A hand tool for pod doors has a key shaft that the operator turns by a grip. The grip pries on the shaft, so its rear bearing needs a firm support on the back of the plastic housing. Datum: shaft axis on the housing's back face.

- Bearing 21 x 5 mm, inner ring 14.9 mm, from 2.5 to 7.5 mm behind the face. Radial load up to 950 N.
- The 12 mm shaft continues to the rear.
- Two 6 mm pins at (±16.5, 6), standing 6.75 mm out of the housing, locate the part.
- The housing has M4 threads at (±16.5, -4) and (±16.5, -22).
- An M8 spring plunger, 16 mm long, at (0, -17), is adjusted from behind and pushes back with up to 31 N.
- The grip sweeps past 10 mm behind the face; screw heads must stay clear of it.
- The housing ends 16.5 mm above the axis, 33.5 mm below it and 26 mm to one side.
- Clean-room air. 200 a year.

A 950 N bearing load in a thin ring of material calls for metal. I mill the block from 6061-T6 and anodise it, masking the seat, the pin holes and the thread.

It is 44 x 41 mm and 9 mm thick, which leaves 1 mm to the sweeping grip. The bearing goes in from the housing side, into a seat 7.5 mm deep and 0.02 mm undersize. A 1.5 mm lip stops it, and an 18 mm opening in the lip clears the inner ring. The wall above the seat is 2.5 mm.

Seat and pin holes are cut in one set-up, because the pins set where the shaft runs. The pin holes are 6.05 mm and blind at 7 mm. The four screws sit in counterbores 5 mm deep, so a 4 mm head stays below the back face. The plunger's thread runs through the full 9 mm, leaving 2.5 mm between it and the bearing seat.

The model, in OpenSCAD:

```openscad
// Bearing block. Holds the key shaft's rear bearing and the plunger; the housing's two stop pins locate it.
// Origin on the shaft axis at the housing's back face; the rear is toward -z

$fn = 96;

EDGE = 0.3;
REAR_D = 21;
REAR_RELIEF = 18;
PRESS = 0.02;
BLOCK_SEAT = REAR_D - PRESS;
LIP = 1.5;
FLANK = 3;
STOP_D = 6;
STOP_X = 16.5;
STOP_Y = FLANK + STOP_D / 2;
STOP_HOLE = 6.05;
STOP_IN_PAD = 7;
DETENT_R = 17;
PLUNGER_D = 8;
PAD_W = 44;
PAD_T = 9;
PAD_R = 5;
PAD_LOW = -28;
PAD_ROWS = [-4, -22];
BLOCK_TOP = 13;
PAD_HOLE = 4.5;
PAD_CBORE_D = 7.5;
PAD_CBORE_DEEP = 5;
BLOCK_SEAT_DEEP = PAD_T - LIP;
STOPS = [[-STOP_X, STOP_Y], [STOP_X, STOP_Y]];
PAD_SCREWS = [for (x = [-STOP_X, STOP_X], y = PAD_ROWS) [x, y]];
PLUNGER = [0, -DETENT_R];
eps = 0.01;

// Rounded pad below z = 0, chamfered around its bottom face
module pad(top) {
    hull()
        for (x = [-PAD_W / 2 + PAD_R, PAD_W / 2 - PAD_R], y = [PAD_LOW + PAD_R, top - PAD_R])
            translate([x, y, -PAD_T]) {
                cylinder(h = EDGE, r1 = PAD_R - EDGE, r2 = PAD_R);
                translate([0, 0, EDGE])
                    cylinder(h = PAD_T - EDGE, r = PAD_R);
            }
}

module through_hole(d) {
    translate([0, 0, -PAD_T - eps])
        cylinder(h = PAD_T + 2 * eps, d = d);
}

module block() {
    difference() {
        pad(BLOCK_TOP);

        // Bearing seat and relief
        through_hole(REAR_RELIEF);
        translate([0, 0, -BLOCK_SEAT_DEEP])
            cylinder(h = BLOCK_SEAT_DEEP + eps, d = BLOCK_SEAT);

        // Stop pins
        for (p = STOPS)
            translate([p[0], p[1], -STOP_IN_PAD])
                cylinder(h = STOP_IN_PAD + eps, d = STOP_HOLE);

        translate(PLUNGER)
            through_hole(PLUNGER_D);

        // Screws, counterbored from below
        for (p = PAD_SCREWS)
            translate(p) {
                through_hole(PAD_HOLE);
                translate([0, 0, -PAD_T - eps])
                    cylinder(h = PAD_CBORE_DEEP + eps, d = PAD_CBORE_D);
            }
    }
}

block();
```
